Design the body that joins a swinging pipe camera to the spindle that rolls it. Datum: the swing axis, at the middle of the fork; x forward, y left, z up.

At the rear, the spindle's nose, 46 across, ends at x -92 and enters from x -100. In it lies an O-ring for a 36 mm spigot, and a contact block, 30 x 12, that meets ours at x -96.3. Round its outside, also at x -96.3, it has a cone dimple at top and bottom, 4.6 across, and a 3.4 mm hole 30° to the left of the top. In its floor, at y 0, z -14.5, is a slip hole for a 3 mm dowel. The camera must come off here with hand keys, and go on one way up only.

Flat cheeks bolt on at y ±30 and carry the swing bearings, which must line up. The lens housing sweeps a 65 mm radius round the datum. A motor, 16 across, lies across the fork at x -80, z 12, from y -30 to 18, and its leads go out on the left. Stay within z ±50. The camera weighs 1.5 kg; pressure is 1 bar. Quantity: 150 a year.

I mill this from 6061-T6, clear anodised. The front is hollowed to a 67 mm radius, so the lens housing swings past with 2 mm to spare. Behind that, one room 18.5 x 42 goes straight through from side to side. It takes the motor and the leads, and the cheeks close it on O-rings. Between room and hollow, 3.5 of wall is left.

At the rear a 59 mm boss has a 46 mm bore for the spindle's nose, which leaves 6.5 of wall for threads. Inside stands the 36 mm spigot with a tapered lead-in. It seals radially, so tightness doesn't depend on how hard the camera is drawn home.

Two M4 cone screws, above and below, pull the camera on and take up play. A separate M3 catch screw keeps it on if they loosen. A dowel beside the contacts sets which way is up.

Each side face has two dowels, far apart at z ±36, to bring the bearings into line, and six M3 threads.

The model, in CadQuery:

```python
"""Fork root."""

import math
import cadquery as cq

HEAD_X = 261
SWING_X = 379
PITCH = {2: 0.4, 2.5: 0.45, 3: 0.5, 4: 0.7, 5: 0.8, 6: 1, 8: 1}  # M8 is the fine thread
COUNTERBORE = {2.5: 5, 3: 6, 4: 7.5, 5: 9.5}
GROOVE = {1: (1.5, 0.75), 1.5: (2, 1.15), 2: (2.5, 1.55)}  # O-ring cord: width and depth of its groove
LEAD_IN = 0.5
PRESS_FIT = 0.03
DOWEL_D, DOWEL_L, DOWEL_PROUD = 3, 8, 2.5  # ISO 2338
COUPLING_D, COUPLING_FROM, COUPLING_TO, COUPLING_DOWEL = 46, 18, 26, (0, -14.5)
PLUG_D = 36
PLUG_FLOOR = 21.5
PLUG_GAP = 0.2
PLUG_LEAD = (0.8, 0.46)
PLUG_FACE = PLUG_FLOOR + PLUG_GAP
LOCK_Z = 22
LOCK_DRAW = 0.3
LOCK_L = 8
CATCH_TURN = 30
CATCH_SEAT = 28.6
CATCH_L = 8
CONTACTS = (30, 12, 5)
PAD_SEAT = 2
ROOT_REAR, ROOT_FLAT, ROOT_BOSS_D, ROOT_FRONT, ROOT_Y, FORK_Z, ROOT_SWEEP_R = -93, 35, 59, -54, 30, 44.5, 67
ROOT_ROOM, ROOT_ROOM_X, ROOT_SEAM, ROOT_PORT_D = (18.5, 42, 5.5), -79.75, (22, 45.5, 7.25), 18
CHEEK_DOWELS = [(-69, -36), (-69, 36)]  # they keep the two swing bearings in line
CHEEK_CORNER = -88
CHEEK_SCREWS = {"rear": ([(-87, 29)], 38), "edge": ([(-79.5, 39.5), (-58.5, 39.5)], 35.2), "front": ([(-44, 29), (3, 26.3)], 38)}  # places above the middle, and the heads' seat


def both(points):
    """The points and their mirror images below the middle."""
    return [(x, z * way) for x, z in points for way in (1, -1)]


# The tools below start at a workplane whose normal points into the material.
def drill(face, d, depth, points=((0, 0),)):
    return face.pushPoints(points).circle(d / 2).extrude(depth)


def tap(face, m, depth, points):
    """A blind thread, with the core hole that runs on under it."""
    core = drill(face, m - PITCH[m], depth + 1.6 * PITCH[m], points)
    return core.union(drill(face, m, depth, points))


def dowel_holes(face, points):
    """Blind reamed holes for pressed dowels, with the drilled hole that runs on under each."""
    d, depth = DOWEL_D - PRESS_FIT, DOWEL_L - DOWEL_PROUD
    drilled = drill(face, round(d - 0.25, 1), depth + 0.6, points)
    return drilled.union(drill(face, d, depth, points))


def oblong(length, width, radius, grow=0):
    return cq.Sketch().rect(length + 2 * grow, width + 2 * grow).vertices().fillet(radius + grow)


def groove(face, sizes, cord):
    """An O-ring groove along oblong(*sizes)."""
    width, depth = GROOVE[cord]
    outer = face.placeSketch(oblong(*sizes, grow=width / 2)).extrude(depth)
    return outer.cut(face.placeSketch(oblong(*sizes, grow=-width / 2)).extrude(depth))


ROOT_MOUTH, ROOT_FLOOR, ROOT_PLUG, LOCK_X = (HEAD_X + z - SWING_X for z in (COUPLING_FROM, COUPLING_TO, PLUG_FACE, LOCK_Z))

mouth = math.sqrt(ROOT_SWEEP_R**2 - ROOT_FRONT**2)
half = [(ROOT_FRONT, mouth), (ROOT_FRONT, FORK_Z), (CHEEK_CORNER, FORK_Z), (ROOT_REAR, ROOT_FLAT)]
root = (
    cq.Workplane("XZ")
    .polyline([*half, *[(x, -z) for x, z in half[::-1]]])
    .threePointArc((-ROOT_SWEEP_R, 0), half[0])  # the lens housing swings through here
    .close()
    .extrude(ROOT_Y, both=True)
)
boss = cq.Workplane("YZ", origin=(ROOT_MOUTH, 0, 0)).circle(ROOT_BOSS_D / 2).extrude(ROOT_REAR - ROOT_MOUTH)
root = root.union(boss)

# the room, and the seam, screws and dowels of the cheek on either side
room_face = cq.Workplane("XZ", origin=(ROOT_ROOM_X, ROOT_Y, 0))
root = root.cut(room_face.placeSketch(oblong(*ROOT_ROOM)).extrude(2 * ROOT_Y))
cheek = cq.Workplane("XZ", origin=(0, ROOT_Y, 0))
for tool in (
    groove(room_face, ROOT_SEAM, 1),
    tap(cheek, 3, 8.8, both(CHEEK_SCREWS["rear"][0] + CHEEK_SCREWS["edge"][0])),
    dowel_holes(cheek, CHEEK_DOWELS),
):
    root = root.cut(tool).cut(tool.mirror("XZ"))

# the coupling's bore, around the plug
bore = (
    cq.Workplane("XY")
    .polyline([
        (ROOT_MOUTH, 0),
        (ROOT_MOUTH, COUPLING_D / 2 + LEAD_IN),
        (ROOT_MOUTH + LEAD_IN, COUPLING_D / 2),
        (ROOT_FLOOR, COUPLING_D / 2),
        (ROOT_FLOOR, PLUG_D / 2),
        (ROOT_PLUG + PLUG_LEAD[0], PLUG_D / 2),
        (ROOT_PLUG, PLUG_D / 2 - PLUG_LEAD[1]),
        (ROOT_PLUG, 0),
    ])
    .close()
    .revolve(360, (0, 0, 0), (1, 0, 0))
)
root = root.cut(bore)

# the contacts' seat, the port and the dowel in the plug
plug, wall = cq.Workplane("YZ", origin=(ROOT_PLUG, 0, 0)), ROOT_ROOM_X - ROOT_ROOM[0] / 2 - ROOT_PLUG
root = (
    root.cut(plug.placeSketch(oblong(*CONTACTS, 0.1)).extrude(PAD_SEAT))
    .cut(drill(plug, ROOT_PORT_D, wall))
    .cut(dowel_holes(plug, [COUPLING_DOWEL]))
)

# the catch screw
turn = math.radians(CATCH_TURN)
out_y, out_z = math.sin(turn), math.cos(turn)
catch = cq.Workplane(cq.Plane(
    origin=(LOCK_X - LOCK_DRAW, ROOT_BOSS_D / 2 * out_y, ROOT_BOSS_D / 2 * out_z),
    xDir=(1, 0, 0),
    normal=(0, -out_y, -out_z),
))
root = root.cut(drill(catch, COUNTERBORE[3], ROOT_BOSS_D / 2 - CATCH_SEAT)).cut(drill(catch, 3, CATCH_L))

# the lock screws
lock = drill(cq.Workplane("XY", origin=(LOCK_X, 0, -ROOT_BOSS_D / 2)), 4, LOCK_L)
root = root.cut(lock).cut(lock.mirror("XY"))

result = root
```
